The front of each foot of a toy robot rests on two rollers side by side on one fixed steel pin. The pin is 2 mm across and its axis is 7 mm above the floor. Design the roller.

The pair has 26 mm between the pin's two supports, and the rollers must turn independently, since the robot steers by turning on the spot. Speed over the floor is about 0.2 m/s. The robot weighs 9 N; count on half of that on one roller when it leans forward on one foot. Floors are smooth, indoors, with some dust and hair. Nobody will oil it. 400,000 a year.

Running dry on a steel pin is what settles the material: acetal needs no bush and no grease at 4.5 N and about 270 rpm.

The pin's height fixes the diameter at 14 mm. Each roller is 12.7 mm wide, which shares the 26 mm between two and leaves 0.6 mm of side play in all. The bore is 2.25 mm, a free fit that dust won't jam, and it runs the full width so that the roller can't tilt on its pin.

A solid roller would sink and cool slowly. It is cored from both sides to a rim, a hub of about 4.7 mm and a web between them, the rim and web 1.6 mm thick. The mould parts at mid-width, where the rim is fullest; it falls away by 0.06 mm towards each side so that it releases.

The model, in OpenSCAD:

```openscad
/* Idler. */

$fn = 96;

WALL = 1.6;
PIN_DRAFT = 0.6;  // bosses, wells and ribs
PLAY = 0.25;  // running fits, on the diameter

IDLER_D = 14;
IDLER_WIDE = 12.7;
IDLER_AXLE_D = 2;

d = IDLER_D;
wide = IDLER_WIDE;
hub_d = 4.6;
eps = 0.01;

// The half profile of a wheel with a crowned, chamfered tread.
module blank() {
    polygon([
        [0, -wide / 2],
        [(d - 0.8) / 2, -wide / 2],
        [(d - 0.12) / 2, 0.35 - wide / 2],
        [d / 2, 0],
        [(d - 0.12) / 2, wide / 2 - 0.35],
        [(d - 0.8) / 2, wide / 2],
        [0, wide / 2]
    ]);
}

// The half profile of the well between hub and rim, drafted on both walls.
module well() {
    slope = tan(PIN_DRAFT);
    floor_z = WALL / 2;
    rim_r = (d - 3.2) / 2;
    polygon([
        [hub_d / 2 + (wide - floor_z) * slope, floor_z],
        [rim_r, floor_z],
        [rim_r + (wide - floor_z) * slope, wide],
        [hub_d / 2, wide]
    ]);
}

// The half profile of a through bore, chamfered at both ends.
module bore(d, z0, z1) {
    polygon([
        [-eps, z0 - eps],
        [d / 2 + 0.2, z0 - eps],
        [d / 2 + 0.2, z0],
        [d / 2, z0 + 0.2],
        [d / 2, z1 - 0.2],
        [d / 2 + 0.2, z1],
        [d / 2 + 0.2, z1 + eps],
        [-eps, z1 + eps]
    ]);
}

rotate_extrude()
difference() {
    blank();
    well();
    mirror([0, 1]) well();
    bore(IDLER_AXLE_D + PLAY, -IDLER_WIDE / 2, IDLER_WIDE / 2);
}
```
